- One of two that trim a pool robot until it almost floats; each should give about 4 N of lift, as high up as possible, so that the robot rights itself.
- Datum: the top of a sealed box, at the middle of the space; x sideways, y rearward.
- Space: 81 wide, 112 long, 61 high, under the arms of the lid's hinge. Ribs 8 mm high and 2.2 thick cross its floor at y 44.5 and, on the robot's outer side, 35.5 mm from the middle.
- Posts with screw holes: x ±17, y −16, 13 mm high, about 8 mm thick at the foot.
- On one side of the robot a cable clamp 42 mm across and 13 mm high sits near x 0, y 18, and three leads rise from it. On the other side a depth sensor sits there, which must feel the water.
- 3 m of water, chlorinated.
- 60,000 a year, and one shape should serve both sides.

Four newtons means just over 0.4 litre of water displaced. A block 80 x 111 x 60 mm, less its hollows, gives about 0.43 litre, or 4.2 N before its own small weight.

Closed-cell foam can't flood if it is scratched, as a hollow float would. I expand it in a shut mould, which gives the hollows without cutting. How much it shrinks at 0.3 bar has to be tested.

The lowest 8.5 mm is a narrower foot, so it stands between the ribs on the box. A bay 15 mm high underneath clears the clamp or the sensor. A 22 mm hole from there to the top lets the leads out on one side and the water in on the other. The whole block is symmetrical about its length, so one mould makes both.

The posts pass through the foot. Deep wells above them take an 11 mm washer and a screw each, which hold the foam without crushing it.

The part in build123d (millimetres):

```python
"""Float."""

import math
from build123d import *

CUT = Mode.SUBTRACT
SIDES = (1, -1)  # left, right


def paired(*spots):
    return [(side * x, y) for x, y in spots for side in SIDES]


ST35 = (2.8, 3.9, 7.4)
PILOT, CLEAR, BOSS = range(3)
GLAND_AT = (-100, 102)
GLAND_D = 22
GLAND_H = 8
LOW_RIB_H = 8
FLOAT_AT, FLOAT, FLOAT_STEP, FLOAT_FOOT = (98.5, 83.5), (80, 111, 60), LOW_RIB_H + 0.5, (67, 98)
FLOAT_POSTS, FLOAT_SEAT, FLOAT_WASHER = paired((17, -16)), 13, (3.7, 11, 0.8)


def outline(corners):
    """A face through corners (u, v) or (u, v, radius)."""
    points, edges, ends = [Vector(c[0], c[1]) for c in corners], [], []
    for k, corner in enumerate(corners):
        here = points[k]
        a, b = (points[k - 1] - here).normalized(), (points[(k + 1) % len(points)] - here).normalized()
        radius, half = corner[2] if len(corner) > 2 else 0, math.radians(a.get_angle(b)) / 2
        ends.append((here + a * (radius / math.tan(half)), here + b * (radius / math.tan(half))))
        if radius:
            edges.append(Edge.make_three_point_arc(ends[k][0], here + (a + b).normalized() * (radius / math.sin(half) - radius), ends[k][1]))
    edges += [Edge.make_line(ends[k - 1][1], ends[k][0]) for k in range(len(ends))]
    face = Face(Wire(edges))
    return face if face.normal_at().Z > 0 else -face


def oblong(length, width, radius=0, at=(0, 0)):
    return outline([(at[0] + i * length / 2, at[1] + j * width / 2, radius) for i, j in ((-1, -1), (1, -1), (1, 1), (-1, 1))])


def prism(face, start, end, plane=Plane.XY, draft=0):
    """The face, extruded along the plane's normal; with draft it narrows from start to end."""
    face, way = face if isinstance(face, Face) else outline(face), (0, 0, abs(end - start))
    solid = Solid.extrude_taper(face, way, draft) if draft else Solid.extrude(face, way)
    return plane.offset(start).location * (solid if end > start else solid.mirror(Plane.XY))


def rod(at, d, start, end, plane=Plane.XY, draft=0):
    """A pin or boss, d across at its end; with draft it is thicker at its start."""
    base = Plane(plane.from_local_coords((*at, start)), z_dir=plane.z_dir * math.copysign(1, end - start))
    length = abs(end - start)
    return Solid.make_cone(d / 2 + length * math.tan(math.radians(draft)), d / 2, length, base) if draft else Solid.make_cylinder(d / 2, length, base)


def float_bay():
    """Under a float: room for the lead clamp, or the depth sensor."""
    return prism(oblong(48, 96, 22, (0, GLAND_AT[1] - FLOAT_AT[1] + 24)), -1, GLAND_H + 7, draft=1)


with BuildPart() as foam:
    with BuildSketch(Plane.XY.offset(FLOAT_STEP)):
        RectangleRounded(*FLOAT[:2], 6)
    extrude(amount=FLOAT[2] - FLOAT_STEP, taper=1)
    fillet(foam.edges().group_by(Axis.Z)[-1], 3)
    add(prism(oblong(*FLOAT_FOOT, 5, (0, (FLOAT_FOOT[1] - FLOAT[1]) / 2 + 0.3)), FLOAT_STEP, 0, draft=1))  # stands between the cover's ribs
    add([float_bay(), rod((0, GLAND_AT[1] - FLOAT_AT[1]), GLAND_D, FLOAT[2] + 1, FLOAT_STEP, draft=1)], mode=CUT)
    with Locations(*FLOAT_POSTS):
        Hole((ST35[BOSS] + 0.6) / 2)
        add(rod((0, 0), FLOAT_WASHER[1] + 2, FLOAT[2] + 1, FLOAT_SEAT, draft=1), mode=CUT)

result = foam.part
```
